A robot's shoulder shaft turns inside a hollow spindle on two ball bearings, 10 x 15 x 4 mm. A screw at the shaft's end clamps both inner rings, and something between them must carry that force, or it would go through the balls.

- The facing sides of the inner rings are to stand 14.0 mm apart.
- The shaft is 9.99 mm across. The rings' flat faces run from 10.4 to 11.5 mm across, and the shields beside them lie 0.2 mm deeper.
- A tube with a 12.5 mm bore surrounds the space and turns against the shaft.
- Clamping force: up to 2,000 N.
- A spring of 20 N a millimetre preloads the outer rings with 16 N. This part may change that by 1 N at most.
- 150 a year, indoors, with the bearings' own grease nearby.

A plain tube does this, turned from 6061 bar, drilled, parted off and then faced to length in a collet.

The length matters most. One newton of preload is 0.05 mm of spring travel, so 14.0 mm is held within 0.05 either way.

The bore is 10.1 mm. It slides over the shaft without binding, and the ring faces, not the bore, keep it square. Outside it measures 12 mm. That covers the whole ring face and leaves 0.25 mm all round to the turning tube; the slight overhang clears the shields by their 0.2 mm step.

It is loaded most where a ring touches it, on π/4 x (11.5² - 10.4²) = 19 mm², so 2,000 N gives 106 MPa. 6061-T6 yields at about 240 MPa, and steel would gain nothing here.

The part in FreeCAD (millimetres):

```python
"""Spindle spacer. Between the inner rings of the two bearings in the outer spindle, so that the spindle screw's force passes their balls by."""

import FreeCAD as App
import Part
from FreeCAD import Vector

F6700 = (10, 15, 4, 16.5, 0.8)
HOUSING_TOP = 28
COVER_T = 5
COVER_TOP = HOUSING_TOP + COVER_T
UPPER_TEETH_Z = 15.5
SPINDLE_SOCKET = 1.5
INNER_LAND = 12
SPACER_BORE = 10.1
FLANGE_FLOAT = 0.4
LOWER_PLANE = COVER_TOP + 1

SPINDLE_TOP = LOWER_PLANE + SPINDLE_SOCKET
PULLEY_TOP = UPPER_TEETH_Z - F6700[4]
SPACER_Z = PULLEY_TOP + F6700[2]
UPPER_BEARING_TOP = SPINDLE_TOP + FLANGE_FLOAT + F6700[4]
SPACER_LENGTH = UPPER_BEARING_TOP - F6700[2] - SPACER_Z

spacer = Part.makeCylinder(INNER_LAND / 2, SPACER_LENGTH)
spacer = spacer.cut(Part.makeCylinder(SPACER_BORE / 2, SPACER_LENGTH))

result = spacer
Part.show(result)
```
